- Stands at the left rear of a balance's glass draught shield, between the weighing chamber and the electronics bay behind it. A mirrored post stands at the right.
- Datum: pan axis at bench level; x right, y rearward, z up, in mm.
- Upper case below at z 76, top frame above at z 308; a 4.2 mm tapping screw enters from each at (-78, 110).
- Chamber wall: 1.5 mm sheet, front face at y 85.7, edge at x -87.6.
- Rear panel: 1 mm sheet, outer face at y 134, edge at x -71.5; 2.9 mm tapping screws at x -67, z 95.5, 132 and 286.
- Left door: glass with its inner face at x -91, y -73 to 107 when shut. It slides rearward, and needs at least 103 mm of travel. After 134 mm its weight would leave the track.
- The door's inner knob, 11 across, sits at y -56 when shut; the post must stop it.
- 3,000 a year.

Groove, door stop, screw port and panel seat all run the full height, so an extrusion gives them in one section, sawn to 232 mm. Turned end for end, the same bar is the right post's section, so one die serves both. 6063 extrudes well with 2 mm walls; paint finishes it.

A lip reaches forward to y 72. The knob meets it after 72 + 56 - 5.5 = 122.5 mm, which is enough for loading and leaves the door's weight 12 mm inside the end of its track. With the door shut, lip and wall lap the glass by 35 mm, 1 mm away from it, which hinders draughts without rubbing.

The chamber wall stands in a groove 1.9 mm wide, so it needs no screws. The rear panel lies in a 1 mm rebate, flush with the post, on a flange 3 mm thick that is drilled for its screws.

The port for the end screws has a 3.4 mm bore, slit along one side: a closed bore would need a costlier hollow die.

The part in FreeCAD (millimetres):

```python
"""Left rear post."""

import FreeCAD as App
import Part
from FreeCAD import Vector

REAR_DECK = 76
BAY_X, BAY_FRONT, BAY_KNEE, BAY_REAR_X, BAY_REAR, PORT = 90, 84, 114.5, 74.5, 134, (78, 110)
FRAME_LOW = 308
WALL_Y = 85.7
WALL_T = 1.5
POST_LIP = 72  # of a rear post: it laps the side door, and stops the knob while the door's weight is still on the track
PANEL_W = 71.5
SHEET = 1
PANEL_SCREWS = [(x, z) for x in (-67, 67) for z in (95.5, 132, 286)]


def prism(points, side):
    corners = [Vector(side * px, py, REAR_DECK) for px, py in points]
    face = Part.Face(Part.makePolygon(corners + corners[:1]))
    return face.extrude(Vector(0, 0, FRAME_LOW - REAR_DECK))


def rear_post(side):
    x, y, rebate = BAY_X, BAY_FRONT, BAY_REAR - SHEET
    outline = [(x - 4, y), (x - 2, y), (x - 2, POST_LIP), (x, POST_LIP), (x, BAY_KNEE), (BAY_REAR_X, BAY_REAR), (PANEL_W + 0.3, BAY_REAR), (PANEL_W + 0.3, rebate),
               (62, rebate), (62, rebate - 3), (75, rebate - 3), (x - 2, BAY_KNEE - 0.7), (x - 2, y + 5), (x - 4, y + 5), (x - 4, WALL_Y + WALL_T + 0.2),
               (x - 2, WALL_Y + WALL_T + 0.2), (x - 2, WALL_Y - 0.2), (x - 4, WALL_Y - 0.2)]
    # screw port on a web
    px, py = PORT
    height = FRAME_LOW - REAR_DECK
    centre = Vector(side * px, py, REAR_DECK)
    port = Part.makeCylinder(3.7, height, centre)
    web = prism([(px, py - 1), (x - 1, py - 1), (x - 1, py + 1), (px, py + 1)], side)
    bore = Part.makeCylinder(1.7, height, centre)
    slot = prism([(px - 5, py - 0.85), (px, py - 0.85), (px, py + 0.85), (px - 5, py + 0.85)], side)
    return prism(outline, side).fuse([port, web]).cut([bore, slot]).removeSplitter()


side = -1

post = rear_post(side)
holes = [Part.makeCylinder(1.2, 5, Vector(x, BAY_REAR, z), Vector(0, -1, 0))
         for x, z in PANEL_SCREWS if x * side > 0]

result = post.cut(holes)
Part.show(result)
```
